Return wire of a thyristor's trigger circuit, from a post on the chip's cathode to a control tab. It carries the gate pulse only, estimated at 150 mA.

- Datum: the post's axis, x across, y along. Places are at the wire's level unless noted.
- Post: 0.5 mm round.
- Comb notch in the case: 1 mm wide, centred at x = -2.6, y 16.7 to 17.9.
- Tab: x -6.0 to -5.2, with a 0.8 mm fork centred at y = 21.1. Case wall at x = -6.7.
- Sleeve, gripped by the notch: 0.5 mm bore, 1.1 mm outside, 16 mm long.
- In the way: the gate's wire, along x = -0.15 from y = 3 to 21, ending at x = -2.7, y = 21.1; and the gate's tab, x -2.3 to -1.5, from y = 19.5 on. Both are within a few volts of this wire.
- A power terminal up to 1200 V away comes nearest at x = 1.0, 2.0 mm lower, y 5.75 to 13.25.
- Post, notch and fork are reached from above; gel is poured afterwards.
- Yearly need: 100,000.

The route has to get round the gate's wire and tab without crossing either. I keep it in one plane, so that a wire former can bend it flat and it drops into post, notch and fork together. It is 0.5 mm copper wire, to suit the sleeve, and tinned for soldering.

The wire hooks half round the post and leaves sideways. Straight along y, its sleeve would run into the gate's wire. At x = -2.6 it turns into its lane, where a straight of about 17 mm takes the whole sleeve and passes the power terminal.

Beyond the notch it slants outward to x = -4.6. Had it stayed in its lane, it would pass 0.05 mm from the gate's tab and hit the end of the gate's wire. The slant leaves about 0.7 mm to the tab. This part can be bare, since only a few volts lie across that gap.

The last leg runs square through the fork and ends 0.4 mm past the tab, leaving room for solder and 0.3 mm to the wall.

CAD program (build123d, mm):

```python
"""Cathode lead 2."""

from build123d import *

TERMINAL_PITCH, FIRST_TERMINAL_Y = 20, -25
TERMINAL_YS = [FIRST_TERMINAL_Y + i * TERMINAL_PITCH for i in range(3)]
OUTER_TAB_X = 7
FORK_Y = 26.6
SUBSTRATE_Y = TERMINAL_YS[1]
CHIP_X, CHIP_PITCH = 1.4, 21
SIDES = (1, -1)  # the side, in x, of each thyristor's gate and tabs
CHIPS = [(-side * CHIP_X, SUBSTRATE_Y - side * CHIP_PITCH / 2) for side in SIDES]
RETURN_OFF = 2.8
LEAD_D = 0.5
LEAD_R = 0.55
LEAD_TAIL = 0.8
RETURN_LANE = 4
JOG_X, JOG_Y = 6, 23.7  # the cathode leads swing out round the gate tabs


def cathode_route(n):
    side, (x, y) = SIDES[n - 1], CHIPS[n - 1]
    way = [(RETURN_OFF - CHIP_X, y + LEAD_R), (RETURN_LANE, y + LEAD_R), (RETURN_LANE, JOG_Y), (JOG_X, FORK_Y),
           (OUTER_TAB_X + LEAD_TAIL, FORK_Y)]
    return Vector(x + side * RETURN_OFF, y), [Vector(side * u, v) for u, v in way]


def lead(post, way):
    """A flat wire form that hooks half round its post, which stands at the origin."""
    line, out = [corner - post for corner in way], (way[1] - way[0]).normalized()
    with BuildPart() as wire:
        with BuildLine():
            tail = Line(out * LEAD_TAIL - line[0], -line[0])
            ThreePointArc(-line[0], out * -LEAD_R, line[0])
            FilletPolyline(*line, radius=LEAD_R)
        with BuildSketch(Plane(tail @ 0, z_dir=out)):
            Circle(LEAD_D / 2)
        sweep()
    return wire.part


result = lead(*cathode_route(2))
```
